The load-bearing core of a truck's steering handle, covered by plastic shells that leave its underside open behind the flange.

- Datum: the top face of the steering shaft's flange, on the shaft's axis; y toward the rider.
- Flange: 56 mm across, two M6 threads at x ±12, y 14. A cable comes up through its 12 mm bore.
- Grip bar: 20 mm round, across the truck, axis at y 112 and 104 mm up. Two M5 threads at x ±10, open from below.
- Lower shell: held by two 4.2 mm screws from below at x ±11, y −34, its bosses ending 8 mm up. Upper shell: the same at x ±15, y 136, its bosses ending 94 mm up.
- A small circuit board, 40 × 44 mm, needs two M3 fixings 28 mm apart between flange and grips.
- Inside width at the grips: 46 mm.
- Load: 500 N on the grips, fore, aft or down.
- 1,200 a year.

All fixings but the circuit board's lie on two levels, the flange and the underside of the grip bar, so a strip with two bends can reach every one. It is 40 mm wide and 8 mm thick, laser-cut from S355, bent, then drilled in a jig so that the holes are true to the bends.

The foot lies on the flange and runs forward to the lower shell's screws. The strip then climbs at about 53° and levels out under the grip bar, where its top face is the bar's seat and the upper shell's too. The slope carries the circuit board.

The worst section runs through the two flange screws' holes, which leave 26.8 mm of width. A forward push of 500 N at the grips acts 100 mm above it: 50,000 / (26.8 × 8² / 6) = 175 MPa, half the yield strength. Both bends have a 12 mm inside radius, 1.5 times the thickness. An 18 mm hole over the shaft passes the cable through a rubber bush.

A hand under the grips can reach the strip's cut edges, which near the foot stand up to about 7 mm below the upper shell's rim. Sharp from the laser, they could cut it, so they are broken by 0.5 mm all round before the strip is bent. That adds less than 1% to the stress above.

CAD program (CadQuery, mm):

```python
"""Handle spine. The origin is on the shaft's axis, 52 mm above the flange's top face."""

from math import atan2, radians, tan
import cadquery as cq

HANDLE_RISE = 25
LOOP_SCREWS = [(-11, -34), (11, -34)]
GRIP_Y = 112
BAR_D = 20
POD_SCREWS = [(-15, 136), (15, 136)]
BAR_SCREWS = [(-10, GRIP_Y), (10, GRIP_Y)]
HANDLE_BOARD_ALONG = 78
HANDLE_BOARD_SCREWS = [(-14, 0), (14, 0)]
SPINE_HALF, SPINE_T, SPINE_FOOT, SPINE_Y, SPINE_BUSH = 20, 8, -52, (-50, 35, 99, 142), (18, 14)
SHAFT_SCREWS = [(-12, 14), (12, 14)]
EDGE_BREAK = 0.5  # on the laser-cut edges, before bending


def corner(y, z):
    """Selects the bend edge across the sheet at (y, z)."""
    return cq.selectors.NearestToPointSelector((0, y, z))


RISE = tan(radians(HANDLE_RISE))
GRIP_Z = GRIP_Y * RISE
SPINE_TAIL = GRIP_Z - BAR_D / 2
SPINE_RUN = cq.Vector(0, SPINE_Y[2] - SPINE_Y[1], SPINE_TAIL - SPINE_T - SPINE_FOOT).normalized()
SPINE_NORMAL = cq.Vector(1, 0, 0).cross(SPINE_RUN)
ON_SPINE = cq.Plane(
    origin=cq.Vector(0, SPINE_Y[1], SPINE_FOOT) + SPINE_RUN * HANDLE_BOARD_ALONG + SPINE_NORMAL * SPINE_T,
    xDir=(1, 0, 0),
    normal=SPINE_NORMAL,
)

front, knee, elbow, end = SPINE_Y
r, under = 1.5 * SPINE_T, SPINE_TAIL - SPINE_T
foot_top = SPINE_FOOT + SPINE_T
setback = SPINE_T * tan(atan2(SPINE_RUN.z, SPINE_RUN.y) / 2)  # of the upper skin's corners

spine = (
    cq.Workplane("YZ")
    .polyline([
        (front, SPINE_FOOT),
        (knee, SPINE_FOOT),
        (elbow, under),
        (end, under),
        (end, SPINE_TAIL),
        (elbow - setback, SPINE_TAIL),
        (knee - setback, foot_top),
        (front, foot_top),
    ])
    .close()
    .extrude(SPINE_HALF, both=True)
)

# bends: inside, then outside
spine = spine.edges(corner(knee - setback, foot_top) + corner(elbow, under)).fillet(r)
spine = spine.edges(corner(knee, SPINE_FOOT) + corner(elbow - setback, SPINE_TAIL)).fillet(r + SPINE_T)

spine = (
    spine.faces("|X or |Y")
    .edges()
    .filter(lambda edge: edge.Length() > SPINE_T + 1)  # not across the thickness
    .chamfer(EDGE_BREAK)
)

spine = (
    spine.copyWorkplane(cq.Workplane("XY", origin=(0, 0, foot_top)))
    .pushPoints([(0, 0)])
    .hole(SPINE_BUSH[0], SPINE_T)
    .pushPoints(SHAFT_SCREWS)
    .hole(6.6, SPINE_T)
    .pushPoints(LOOP_SCREWS)
    .hole(4.8, SPINE_T)
)
spine = (
    spine.copyWorkplane(cq.Workplane("XY", origin=(0, 0, SPINE_TAIL)))
    .pushPoints(POD_SCREWS)
    .hole(4.8, SPINE_T)
    .pushPoints(BAR_SCREWS)
    .hole(5.5, SPINE_T)
)
spine = (
    spine.copyWorkplane(cq.Workplane(ON_SPINE))
    .pushPoints(HANDLE_BOARD_SCREWS)
    .hole(3, SPINE_T)
)

result = spine
```
